- The pivot of a folding rule's joint: it ties two slats together against a spring and lets them turn.
- Datum: the spring's face that rests on the rivet, z = 0, with the upper slat toward +z.
- Going up: the spring's oval hole, 3.8 x 2.3 mm; two steel plates with 2.3 mm holes; a washer with a 2.3 mm hole, its outer side at z = 5.31.
- Going down: a 4.5 mm hole through the lower slat, then a counterbore 6.7 mm wide, its floor at z = -1.34 and its mouth at -2.34.
- The slats may part by 0.65 mm; then the rivet must stop them.
- It may stand 0.4 mm proud of either slat.
- Load: 45 N at rest, 75 N swinging, 89 N at the stop.
- 2.2 million a year, closed at assembly.

One piece has to do three jobs: carry the spring, stop the slats, and close over the washer. Cold heading forms all three diameters from wire at this volume, and soft C10C steel lets the tail roll over without cracking. It is brass-plated.

The collar is 4 mm across, so it bears on the spring around the oval hole. It is 1.99 mm long: 1.34 to the counterbore's floor plus the 0.65 mm of travel. The 6.2 mm head then catches the wood. At rest it stands 0.25 mm proud.

The shank is 2.2 mm, 0.1 under the plates' holes. The tail has a 1.5 mm bore, so it rolls out to 3.2 mm over the washer, 0.35 mm high. Its ring of 2.0 mm² sees 89 / 2.0 = 44 MPa. The height of the roll sets the spring's preload, so a fixed stop on the press controls it.

CAD program (CadQuery, mm):

```python
"""Rivet. z = 0 bears on the spring. The hollow tail is rolled over the washer, or before that stands out by `tail`, with a lead-in."""

from math import radians, sin
import cadquery as cq

THICK = 3.4
SHEET = 0.4
LIFT = 0.5
PIVOT_HOLE = 2.3
FACE_GAP = 0.05  # left between the two plates at rest, so that the spring takes up wear
STROKE = LIFT - FACE_GAP
SPRING_L = 28.4
SPRING_T = 0.8
SPRING_FLAT = 11
SPRING_ANGLE = 5
WING = (SPRING_L - SPRING_FLAT) / 2
SPRING_BOW = WING * sin(radians(SPRING_ANGLE))
SPRING_Z = SHEET - LIFT + SPRING_BOW + SPRING_T  # the spring's far side, from the lower plate's upper face
PLAY = 0.1
TRAVEL = STROKE + 0.2  # until the head meets the wood
WASHER_T = 0.5
HEAD_D, HEAD_H, HEAD_R, HEAD_SEAT = 6.2, 0.6, 0.2, 1  # and the depth of its counterbore
COLLAR_D, COLLAR_L = 4, SHEET + THICK - HEAD_SEAT + TRAVEL - SPRING_Z
SHANK_D, TAIL_BORE, TAIL_LEAD = PIVOT_HOLE - PLAY, 1.5, 0.2
GRIP = SPRING_Z + FACE_GAP + SHEET + THICK  # collar to roll; the press's stop sets it, and with it the preload
ROLL_D, ROLL_H = 3.2, 0.35
tail = 0

floor, top, head = GRIP - WASHER_T, GRIP + tail, -COLLAR_L - HEAD_H
half = cq.Workplane("XZ").polyline([
    (TAIL_BORE / 2, top), (TAIL_BORE / 2, floor), (0, floor), (0, head), (HEAD_D / 2, head), (HEAD_D / 2, -COLLAR_L),
    (COLLAR_D / 2, -COLLAR_L), (COLLAR_D / 2, 0), (SHANK_D / 2, 0), (SHANK_D / 2, top),
])
if not tail:
    half = half.lineTo(ROLL_D / 2, top).threePointArc(((ROLL_D + TAIL_BORE) / 4, top + ROLL_H), (TAIL_BORE / 2, top))

rivet = (
    half.close()
    .revolve(360, (0, 0), (0, 1))
    .edges(cq.selectors.RadiusNthSelector(-1))
    .fillet(HEAD_R)
)
if tail:
    rivet = rivet.faces(">Z").edges(cq.selectors.RadiusNthSelector(-1)).chamfer(TAIL_LEAD)

result = rivet
```
